This crank carries the right pedal and the chainring of a fixed-gear bicycle. Distances are from the frame's centre plane, along the spindle.

- Spindle: square, 12.7 mm across flats at its end (55 mm), widening inwards by 2 degrees a face. An M8 bolt with a 20.5 mm head, 7 mm high, draws the crank on; an M22 x 1 puller takes it off.
- Chainring: 3 mm thick, outer face at 43.5 mm, five bolts on a 130 mm circle. Sleeve nuts are 10 mm across and reach 3.5 mm past that face; bolt heads are 12 mm.
- Pedal: 9/16 inch x 20 tpi, 170 mm from the spindle.
- Frame: reaches out to 33 mm at a radius of 45 mm, and to 45 mm at 170. The bearing cup round the spindle reaches 37 mm, up to a radius of 21 mm; the chain reaches 46.3 mm, at a radius of 93 mm.

A foot presses 1,000 N, repeatedly and both ways, 133 mm out. Light weight matters. 20,000 a year.

Repeated load at low weight points to 7075-T6, forged with 5 degrees of draft or more and machined only at its fits.

The arm tapers from 24 x 20.5 mm near the spindle to 18 x 12 near the pedal, and leans outwards to clear the frame. The pedal load twists its thin end with 1,000 N x 67 mm = 67 Nm, about 120 MPa of shear; the alloy yields near 290, but the load repeats, so fatigue needs a test. At sharp inside corners cracks would start, and the metal would flow badly round them in the die. So over its last 25 mm the arm swells to the pedal boss's height and nearly its width, which leaves no inside corner there sharper than 150 degrees, and 6 mm radii lead the spider's arms into their pads and into one another round the spindle boss. Still sharp in the forging as drawn are the corners where the arm meets the spindle boss, and where the spider's faces meet that boss and the arm. They must be rounded to at least 3 mm before the dies are cut.

The tapered square is 0.06 mm under the spindle's, so the bolt draws it up tight. The bolt seats at 57 mm, 2 mm beyond the spindle's end, which leaves room for that. The 35 mm boss keeps over 7 mm of metal outside the square's corners, and its mouth carries the puller thread.

Five arms, spaced so the crank lies midway between two, end in pads faced to 5 mm. With the 3 mm ring they make 8 mm, more than the 6.5 mm sleeve nuts, so the bolts clamp the ring before the nuts bottom.

The part in CadQuery (millimetres):

```python
"""Right crank."""

from math import cos, radians, sin, tan
import cadquery as cq

PEDAL_THREAD = (14.3, 25.4 / 20)
PULLER_THREAD = (22, 1)
SPINDLE_END = 55
SQUARE = 12.7
TAPER = 2
TAPER_PRESS = 0.06
SQUARE_CORNER = 1.5
CRANK = 170
CRANK_BOSS = (35, 39.5, 65)
BOLT_SEAT = 57
PEDAL_BOSS = (27, 59, 73)
DRAFT = 5
STOCK = 1
CRANK_ROWS = [  # x, width, underside, parting, top
    (0, 27, 41.5, 46, 63), (30, 24, 42.5, 46, 63), (145, 18, 60, 66, 72),
    (157, 22.5, 58.7, 66, 73.3), (CRANK, 26.6, 58.4, 66, 73.6),  # the arm swells into the pedal boss
]
CHAINLINE = 42
TOOTH_WIDTH = 3
BOLT_CIRCLE = 130
ARMS = 5
ARM_PAD = 20
ARM_ROOT = 15
SPIDER_ROUND = 6  # inside corners of the spider's outline
PAD_THICKNESS = 5
RING_HOLE = 10
RING_SEAT = 24
RING_FACE = CHAINLINE + TOOTH_WIDTH / 2


def rod(d, start, end, points=((0, 0),)):
    return cq.Workplane("XY", origin=(0, 0, start)).pushPoints(points).circle(d / 2).extrude(end - start)


def boss(d, low, parting, high, corner=2):
    """A forged boss, drafted both ways from the parting."""
    lean = tan(radians(DRAFT))
    profile = [(0, low), (d / 2 - (parting - low) * lean, low), (d / 2, parting), (d / 2 - (high - parting) * lean, high), (0, high)]
    body = cq.Workplane("XZ").polyline(profile).close().revolve(360, (0, 0), (0, 1))
    return body.faces("|Z").edges().fillet(corner)


def square_at(z):
    """Width of the square taper at a distance from the centre plane."""
    return SQUARE + 2 * (SPINDLE_END - z) * tan(radians(TAPER))


ARM_ANGLES = [180 + k * 360 / ARMS for k in range(ARMS)]
RING_HOLES = [(BOLT_CIRCLE / 2 * cos(radians(a)), BOLT_CIRCLE / 2 * sin(radians(a))) for a in ARM_ANGLES]


def crank_section(width, low, mid, high):
    lean = tan(radians(2 * DRAFT))
    half = [(width / 2 - (mid - low) * lean, low), (width / 2, mid), (width / 2 - (high - mid) * lean, high)]
    points = half + [(-x, y) for x, y in half[::-1]]
    return (
        cq.Sketch()
        .polygon(points + points[:1])
        .vertices("<Y").fillet(2.5).reset()
        .vertices(">Y").fillet(4).reset()
    )


def spider_forging(parting):
    height = PAD_THICKNESS / 2 + STOCK
    arm = [(0, -ARM_ROOT / 2 - 2), (BOLT_CIRCLE / 2, -ARM_ROOT / 2 + 2), (BOLT_CIRCLE / 2, ARM_ROOT / 2 - 2), (0, ARM_ROOT / 2 + 2)]
    plane = cq.Workplane("XY", origin=(0, 0, parting))

    # one outline with rounded inside corners; each pad's circle starts inside its arm, so only true corners are rounded
    star = (
        cq.Sketch()
        .push([cq.Location(cq.Vector(0, 0, 0), cq.Vector(0, 0, 1), a) for a in ARM_ANGLES])
        .polygon(arm + arm[:1])
        .reset()
        .push([cq.Location(cq.Vector(x, y, 0), cq.Vector(0, 0, 1), a + 180) for (x, y), a in zip(RING_HOLES, ARM_ANGLES)])
        .circle(ARM_PAD / 2)
        .reset()
        .clean()
        .vertices().fillet(SPIDER_ROUND).reset()
    )
    half = plane.placeSketch(star).extrude(height, taper=DRAFT)
    return half.union(half.mirror("XY", (0, 0, parting)))


def crank_forging():
    parting = CRANK_ROWS[0][3]
    sections = [crank_section(*row).moved(cq.Location(cq.Vector(0, 0, x))) for x, *row in CRANK_ROWS]
    return (
        cq.Workplane("YZ")
        .placeSketch(*sections)
        .loft(ruled=True)
        .union(boss(CRANK_BOSS[0], CRANK_BOSS[1] - STOCK, parting, CRANK_BOSS[2] + STOCK))
        .union(boss(PEDAL_BOSS[0], PEDAL_BOSS[1] - STOCK, CRANK_ROWS[-1][3], PEDAL_BOSS[2] + STOCK, corner=4).translate((CRANK, 0, 0)))
        .union(spider_forging(parting))
    )


part = crank_forging()
for (d, low, high), at in ((CRANK_BOSS, (0, 0)), (PEDAL_BOSS, (CRANK, 0))):  # faced bosses; the wide cutter levels the arm's swollen end too
    part = part.cut(rod(d + 10, low - STOCK, low, [at])).cut(rod(d + 10, high, high + STOCK, [at]))

squares = []
for z in (CRANK_BOSS[1], BOLT_SEAT):
    width = square_at(z) - TAPER_PRESS
    square = cq.Sketch().rect(width, width, angle=45).vertices().fillet(SQUARE_CORNER).reset()
    squares.append(square.moved(cq.Location(cq.Vector(0, 0, z))))
part = part.cut(cq.Workplane("XY").placeSketch(*squares).loft())

part = (
    part
    .cut(rod(PULLER_THREAD[0] - PULLER_THREAD[1], BOLT_SEAT, CRANK_BOSS[2]))
    .cut(rod(PULLER_THREAD[0], BOLT_SEAT + 1.6, CRANK_BOSS[2]))
    .cut(rod(PEDAL_THREAD[0], PEDAL_BOSS[1], PEDAL_BOSS[2], [(CRANK, 0)]))
    .cut(rod(RING_SEAT, RING_FACE - STOCK, RING_FACE, RING_HOLES))
    .cut(rod(RING_HOLE, RING_FACE, RING_FACE + PAD_THICKNESS, RING_HOLES))
    .cut(rod(RING_HOLE + 3, RING_FACE + PAD_THICKNESS, RING_FACE + PAD_THICKNESS + STOCK, RING_HOLES))
)

result = part
```
